This housing holds one wrist joint of a robot arm. Its joint axis is z; the port axis is x, crossing at the origin. Outside diameter 75 on both.

- Gear, 70 mm across: enters from the end at z = −46, seats at −21, eight M3 on a 64 circle from 22.5°.
- Shaft seal 21 × 3 from z = −30; ball bearing 24 × 5 from −25.
- Stator, 50 across, bonded from z = −13 to 1; it must shed heat. Three leads come out at +x.
- Bearing plate: 50 mm pilot, seat at z = 6.5, M3 studs at radius 31.5 (60°, 180°, 300°), 2.5 mm dowel at radius 27.5, 180°.
- Lid: rim plane at z = 24.5, rising 23° toward +x.
- Port: shoulder at x = 72.3. The next link's 62 mm spigot enters; its stop is 6.7 beyond, its eight radial M3 threads 3 beyond, every 45° from 22.5°. A rubber ring 7 wide and 1.2 thick covers the joint from the shoulder on, flush with the outside.

Load 35 Nm. Splashes. 4,000 yearly.

The port has to open out behind its mouth to give the wires room, and a steel core could not be drawn from it. So I cast the body in A356 in a permanent mould round a sand core, then machine the seats and paint the outside.

Outside walls are 3 to 3.5 mm, 2.5 mm round the gear, and 2 mm in the two grooves that make room for a socket at the studs at 60° and 300°. The stator sits in its own 3 mm sleeve, rooted in the solid ring that takes the gear screws. That ring is 9.5 mm thick, enough for M3 threads 7 mm deep with their drill ends. A 10 mm notch in the sleeve lets the motor leads out.

The stud posts at 60° and 300° run at least 2 mm into the port's side wall. Ended 4 mm sooner, they would stop 1.4 mm or less short of it, and sand that thin breaks off the core.

The port ends in a neck 72.6 mm across over the 62 mm spigot, so its wall is 5.3 mm. Six of its screws sit on flats sunk 2.5 mm, which keeps low heads under the surface. The other two are countersunk: their cones take out the play and fix the angle. Alone they would carry 35 Nm with 35 / (2 × 0.031) = 565 N each.

The part in CadQuery (millimetres):

```python
"""Long housing."""

import math
import cadquery as cq


def sin(angle):
    return math.sin(math.radians(angle))


def cos(angle):
    return math.cos(math.radians(angle))


def polar(radius, angle):
    return radius * cos(angle), radius * sin(angle)


def spaced(radius, count, first=0):
    return [polar(radius, first + 360 * k / count) for k in range(count)]


FOREARM_OFFSET = 7
WRIST_OFFSET = 133.3
WRIST_LENGTH = 99.7
LEAD_IN = 0.5  # chamfer on bores, spigots and shaft ends
EDGE_BREAK = 0.3  # chamfer on the cut edges that a hand meets
STOCK = 1  # on the machined faces of castings
PITCH = {3: 0.5}
CLEARANCE = {3: 3.4}
RIM_SLOPE = 23
R, END, PORT, BLEND, CROTCH, RIM = 37.5, -46, 45.7, 10, 6, 24.5  # housing
POST_R, POST_ANGLES = 31.5, (60, 180, 300)  # lid screws
WALL, PORT_WALL, WEB, BOLT_RING, BOSS_R, BOSS_END = 3, 3, 3.5, 9.5, 15, -30  # walls
GEAR_R, GEAR_FLOOR = 35, -21  # gear
GEAR_HOLES, GEAR_THREAD, GEAR_DEPTH = spaced(32, 8, 22.5), 3, 7  # gear screws
STATOR_R, STACK, SLEEVE_TOP = 25, (-13, 1), 6.5  # motor
BEARING_R = 12  # rotor shaft in 6802 bearings
SEAL_R, SEAL = 10.5, 3  # seals
PLATE_TOP, DOWEL_R = 10, 27.5  # bearing plate
LONG_PORT = WRIST_OFFSET - FOREARM_OFFSET - (WRIST_LENGTH - PORT)  # wrist 2
PLATE_DOWEL_SEAT = 2.48
PLATE_DOWEL_DEPTH = 5
POST_WIDTH = 8
POST_THREAD = 5.5
SOCKET_ROOM = 8
LEAD_NOTCH = 10
SHAFT_HOLE_R = BEARING_R - 2.25
FRONT_BEARING = BOSS_END + SEAL + 2
SLEEVE_R = STATOR_R + WALL
POSTS = [polar(POST_R, angle) for angle in POST_ANGLES]
DOWEL = polar(DOWEL_R, POST_ANGLES[1])
NARROW_RUBBER = 1.2
NECK = 6.7
NECK_R = R - NARROW_RUBBER
SPIGOT_R = 31
RADIAL_AT = 3
RADIAL_SEAT_R = 33.8
RADIAL_HEAD = 5.8
PLAIN_ANGLES, SUNK_ANGLES = (22.5, 112.5, 157.5, 202.5, 292.5, 337.5), (67.5, 247.5)  # the countersunk pair clocks the joint


def corners(points):
    """The (r, z) corners of a profile; a third number at a corner is its chamfer."""
    out = []
    for k, (r, z, *size) in enumerate(points):
        if not size:
            out.append((r, z))
            continue
        for other in (points[k - 1], points[(k + 1) % len(points)]):
            share = size[0] / math.dist((r, z), other[:2])
            out.append((r + (other[0] - r) * share, z + (other[1] - z) * share))
    return out


def profile(points, rounds=()):
    """A half section to revolve about its y axis; rounds are ((r, z), radius)."""
    outline = corners(points)
    half = cq.Sketch().polygon([*outline, outline[0]])
    for corner, radius in rounds:
        half = half.reset().vertices(cq.selectors.NearestToPointSelector((*corner, 0))).fillet(radius)
    return half.reset()


def turned(points, rounds=(), plane="XZ"):
    return cq.Workplane(plane).placeSketch(profile(points, rounds)).revolve(360, (0, 0, 0), (0, 1, 0))


def edge_break(r, plane):
    """What the chamfer takes off the rim of a shoulder that looks along the plane's y axis."""
    size = EDGE_BREAK + 0.1
    return turned([(r - size, 0.1), (r + 0.1, -size), (r + 0.1, 0.1)], plane=plane)


def drill_depth(size, depth):
    return depth + 2 * PITCH[size]


def tapped(points, z, size, depth, way):
    """Blind threads and the drilled ends under them, from z up (way 1) or down (way -1)."""
    threads = cq.Workplane("XY", origin=(0, 0, z)).pushPoints(points).circle(size / 2).extrude(way * depth)
    drilled = (cq.Workplane("XY", origin=(0, 0, z)).pushPoints(points)
               .circle((size - PITCH[size]) / 2).extrude(way * drill_depth(size, depth)))
    return threads.union(drilled)


def port_plane(distance):
    """The half section of a port from its shoulder: y points out of it, x toward the lid."""
    return cq.Plane(origin=(distance, 0, 0), xDir=(0, 0, 1), normal=(0, 1, 0))


def radial_plane(angle, radius):
    """The half section of a screw hole in the neck: y points outward."""
    return cq.Plane(origin=(LONG_PORT + RADIAL_AT, -radius * sin(angle), radius * cos(angle)),
                    xDir=(1, 0, 0), normal=(0, -cos(angle), -sin(angle)))


def blend_face(way, slope, steps=24):
    """One flank of a crotch: a parabola at each y, from the barrel to the port."""
    net = []
    for i in range(steps + 1):
        v = i / steps
        row = []
        for j in range(steps + 1):
            a, y = polar(R, 90 * j / steps)
            reach = BLEND + slope * a
            row.append(cq.Vector(a + v ** 2 * reach, y, way * (a + (1 - v) ** 2 * reach)))
        net.append(row)
    return cq.Face.makeSplineApprox(net, tol=1e-4, minDeg=3, maxDeg=8)


def tee_skin(port, low, high):
    """Barrel and port of one diameter, blended widely on the flanks and tightly in both crotches."""
    faces = []
    levels = (low, -BLEND, BLEND, high)
    for bottom, top in zip(levels, levels[1:]):
        back = (cq.Workplane("XY", origin=(0, 0, bottom)).moveTo(0, R).threePointArc((-R, 0), (0, -R))
                .close().extrude(top - bottom))
        faces.append(back.faces("%CYLINDER").val())

    flank, mouth = [], []
    cheek = [cq.Edge.makeLine(cq.Vector(0, R, -BLEND), cq.Vector(0, R, BLEND))]
    for way, end, crotch in ((1, high, 2), (-1, low, CROTCH)):
        slope = (crotch - BLEND) / R
        blend = blend_face(way, slope)
        edges = blend.Edges()
        barrel_edge = max(edges, key=lambda e: way * e.Center().z - e.Center().x)
        port_edge = min(edges, key=lambda e: way * e.Center().z - e.Center().x)
        cheek.append(max(edges, key=lambda e: e.Center().y))

        # the slanted ends of the blend, sheared flat into the ends of barrel and port
        lean = way * (1 + slope)
        barrel_end = barrel_edge.transformGeometry(
            cq.Matrix([[1, 0, 0, 0], [0, 1, 0, 0], [-lean, 0, 1, end - way * BLEND]]))
        port_end = port_edge.transformGeometry(
            cq.Matrix([[1, 0, -lean, port - BLEND], [0, 1, 0, 0], [0, 0, 1, 0]]))
        flank += [blend, cq.Face.makeRuledSurface(barrel_edge, barrel_end), cq.Face.makeRuledSurface(port_edge, port_end)]

        rim = cq.Edge.makeThreePointArc(cq.Vector(0, R, end), cq.Vector(-R, 0, end), cq.Vector(0, -R, end))
        faces.append(cq.Face.makeFromWires(cq.Wire.assembleEdges([rim, barrel_end, barrel_end.mirror("XZ")])))
        mouth.append(port_end)

    flank.append(cq.Face.makeFromWires(cq.Wire.assembleEdges(cheek)))
    faces += flank + [face.mirror("XZ") for face in flank]
    upper, lower = mouth
    faces.append(cq.Face.makeFromWires(cq.Wire.assembleEdges([upper, upper.mirror("XZ"), lower.mirror("XZ"), lower])))
    return cq.Workplane(obj=cq.Solid.makeSolid(cq.Shell.makeShell(faces)))


def housing_room(port, prints=20):
    """What the sand core leaves hollow: gear well, motor sleeve, the jacket round it and the port."""
    inner, deck, floor = R - WALL, GEAR_FLOOR + BOLT_RING, GEAR_FLOOR - STOCK
    top, low, high, hub = SLEEVE_TOP + STOCK, END - prints, R + prints, SHAFT_HOLE_R - STOCK
    mouth, web = SPIGOT_R - STOCK, GEAR_FLOOR + WEB
    room = turned([(0, 0), (inner - 0.5, 0), (inner - 0.5, port - PORT_WALL), (mouth, port - PORT_WALL),
                   (mouth, port + prints + 8), (0, port + prints + 8)],
                  [((inner - 0.5, port - PORT_WALL), 2)], port_plane(0))
    room = room.cut(turned([(0, low), (R, low), (R, deck), (SLEEVE_R + 2, deck), (SLEEVE_R + 2, top), (0, top)], [((R, deck), 2)]))
    room = room.union(turned(
        [(0, low), (GEAR_R - STOCK, low), (GEAR_R - STOCK, floor), (BOSS_R + STOCK, floor), (BOSS_R + STOCK, BOSS_END - STOCK),
         (hub, BOSS_END - STOCK), (hub, FRONT_BEARING + STOCK), (BEARING_R - STOCK, FRONT_BEARING + STOCK),
         (BEARING_R - STOCK, web), (STATOR_R - STOCK, web), (STATOR_R - STOCK, top),
         (SLEEVE_R, top), (SLEEVE_R, deck), (inner, deck), (inner, high), (0, high)],
        [((STATOR_R - STOCK, web), 1.5), ((SLEEVE_R, deck), 1.5), ((GEAR_R - STOCK, floor), 2), ((BOSS_R + STOCK, floor), 2)]))
    middle = (SLEEVE_R + POST_R + 6) / 2
    length = 2 * (POST_R + 5.5 - middle) + POST_WIDTH
    for angle in POST_ANGLES:
        room = room.cut(cq.Workplane("XY", origin=(*polar(middle, angle), deck - 3))
                        .slot2D(length, POST_WIDTH, angle).extrude(top - deck + 3))  # on into the port's side wall, so that no thin sand stands between
    return room


def gear_well():
    """The machined side of a housing that takes gear and lip seal; its shaft hole is the datum for the motor side."""
    return [(R + 1, END), (GEAR_R, END, LEAD_IN), (GEAR_R, GEAR_FLOOR), (BOSS_R, GEAR_FLOOR), (BOSS_R, BOSS_END),
            (SEAL_R, BOSS_END, LEAD_IN), (SEAL_R, BOSS_END + SEAL), (SHAFT_HOLE_R, BOSS_END + SEAL),
            (SHAFT_HOLE_R, FRONT_BEARING + STOCK), (0, FRONT_BEARING + STOCK), (0, END - 5), (R + 1, END - 5)]


def motor_well():
    """The machined side that takes front bearing, stator and bearing plate."""
    web, reach = GEAR_FLOOR + WEB, R - WALL
    return [(0, FRONT_BEARING), (BEARING_R, FRONT_BEARING), (BEARING_R, web, LEAD_IN), (BEARING_R + 1, web), (BEARING_R + 1, STACK[0]),
            (STATOR_R, STACK[0]), (STATOR_R, SLEEVE_TOP, LEAD_IN), (reach, SLEEVE_TOP), (reach, SLEEVE_TOP + 2), (0, SLEEVE_TOP + 2)]


port = LONG_PORT
rim_plane = cq.Plane(origin=(0, 0, RIM), xDir=(cos(RIM_SLOPE), 0, sin(RIM_SLOPE)), normal=(-sin(RIM_SLOPE), 0, cos(RIM_SLOPE)))

body = tee_skin(port, END - STOCK, R + 10)
body = body.cut(cq.Workplane(rim_plane).rect(200, 200).extrude(100))
body = body.cut(housing_room(port))

body = body.union(turned([(SPIGOT_R, 0), (NECK_R, 0), (NECK_R, NECK), (SPIGOT_R, NECK, LEAD_IN)], plane=port_plane(port)))
body = body.cut(cq.Workplane("YZ", origin=(port, 0, 0)).circle(SPIGOT_R).extrude(-(WALL + 0.5)))

# the screw holes of the wrist neck
hole, head = CLEARANCE[3] / 2, RADIAL_HEAD / 2
for angle in PLAIN_ANGLES:
    body = body.cut(turned([(0, -4), (hole, -4), (hole, 0), (head, 0), (head, 4), (0, 4)],
                           plane=radial_plane(angle, RADIAL_SEAT_R)))
for angle in SUNK_ANGLES:
    body = body.cut(turned([(0, -7), (hole, -7), (hole, hole - head), (head, 0), (head, 1), (0, 1)],
                           plane=radial_plane(angle, NECK_R)))

body = body.cut(turned(gear_well())).cut(turned(motor_well()))
body = body.cut(edge_break(R, port_plane(port)))
body = body.cut(edge_break(R, cq.Plane(origin=(0, 0, END), xDir=(1, 0, 0), normal=(0, 1, 0))))

body = body.cut(cq.Workplane("XY", origin=(STATOR_R, 0, STACK[1] - 1))
                .rect(4 * WALL, LEAD_NOTCH).extrude(10))  # way out for the motor leads
body = body.cut(tapped(GEAR_HOLES, GEAR_FLOOR, GEAR_THREAD, GEAR_DEPTH, 1))
body = body.cut(tapped(POSTS, SLEEVE_TOP, 3, POST_THREAD, -1))
body = body.cut(cq.Workplane("XY", origin=(0, 0, PLATE_TOP - 1)).pushPoints(POSTS)
                .circle(SOCKET_ROOM / 2).extrude(R))  # room for a socket on the standoffs
body = body.cut(cq.Workplane("XY", origin=(*DOWEL, SLEEVE_TOP)).circle(PLATE_DOWEL_SEAT / 2).extrude(-PLATE_DOWEL_DEPTH))

result = body
```
